A hanging weight keeps a crane's governor rope taut. The rope's lower pulley turns on an axle between a back plate and this part, which holds the outer end.

Heights are from the axle, widths from its middle:
- Axle end: M16 thread, at 0.
- Two spacer rods from the back plate: M12 threads at ±62 mm, 175 mm below.
- Upper weight: 380 mm wide, top face 235 mm below; this part may stand on it.
- Sheet hood over the pulley: two M6 screws at ±35 mm, 135 mm above, with no room for nuts.
- Pulley: 210 mm across and 32 mm wide from hub to rim, its middle plane 24 mm from this part and 96 mm from the back plate. Rope and rim must stay visible for inspection.
- The hanging mass is about 90 kg.
- 20 a year.

The pulley sits near this side, so the yoke takes 96/120 of the 0.88 kN, or 0.7 kN. At the axle hole (110 − 17.5) × 6 = 555 mm² carries it at 1.3 MPa. Strength is no issue, and S235 does.

The hood's screws set the thickness. At 6 mm the plate gives an M6 thread one full diameter, so it needs no nuts.

The upper part is only 110 mm wide. The pulley shows about 50 mm on each side of it, and the rope can be checked without taking anything off. Below the pulley the plate widens to 370 mm and its lower edge meets the weight's top. An inside radius of 40 mm eases the step.

The holes are 17.5 mm for the axle's bolt and 13.5 mm for the rods, which gives three fixing points in a triangle. It is a flat laser blank, and the hood's threads are the only further work.

The part in build123d (millimetres):

```python
"""Tension yoke, drawn flat: X across, Y up, with the axle at Y = 610."""

from build123d import *

CLEAR = {3: 3.2, 4: 4.5, 6: 6.6, 8: 9, 10: 11, 12: 13.5, 14: 16, 16: 17.5, 20: 22, 24: 26}  # clearance holes, to ISO 273 except for M14
TENSION_Z = 610
WEIGHTS = (100, 295)
TENSION_STAYS = [(-62, 435), (62, 435)]
HOOD_SCREWS = [(-35, 745), (35, 745)]


def outline(points, plane=Plane.XY):
    """A sketch through corners (x, y), or (x, y, radius) where they are rounded."""
    if sum(a[0] * b[1] - a[1] * b[0] for a, b in zip(points, points[1:] + points[:1])) < 0:
        points = points[::-1]
    with BuildSketch(plane) as sketch:
        Polygon(*[p[:2] for p in points], align=None)
        for x, y, radius in (p for p in points if len(p) > 2 and p[2]):
            fillet(sketch.vertices().sort_by_distance((x, y, 0))[0], radius)
    return sketch.sketch


def prism(points, length, plane=Plane.XY, mode=Mode.ADD):
    extrude(outline(points, plane), length, dir=plane.z_dir, mode=mode)


def rod(d, z0, z1, spots=((0, 0),), plane=Plane.XY, mode=Mode.ADD):
    with BuildSketch(plane.offset(z0)) as sketch:
        with Locations(*spots):
            Circle(d / 2)
    extrude(sketch.sketch, z1 - z0, dir=plane.z_dir, mode=mode)


def holes(d, spots=((0, 0),), z0=-700, z1=700, plane=Plane.XY):
    rod(d, z0, z1, spots, plane, Mode.SUBTRACT)


def about_y(half):
    """An outline from its right half."""
    return half + [(-p[0], *p[1:]) for p in half[::-1]]


with BuildPart() as p:
    prism(about_y([(185, WEIGHTS[1] + 80), (130, 460, 15), (55, 480, 40), (55, 765, 8)]), 6)
    holes(CLEAR[16], [(0, TENSION_Z)])
    holes(CLEAR[12], TENSION_STAYS)
    holes(6, HOOD_SCREWS)

result = p.part
```
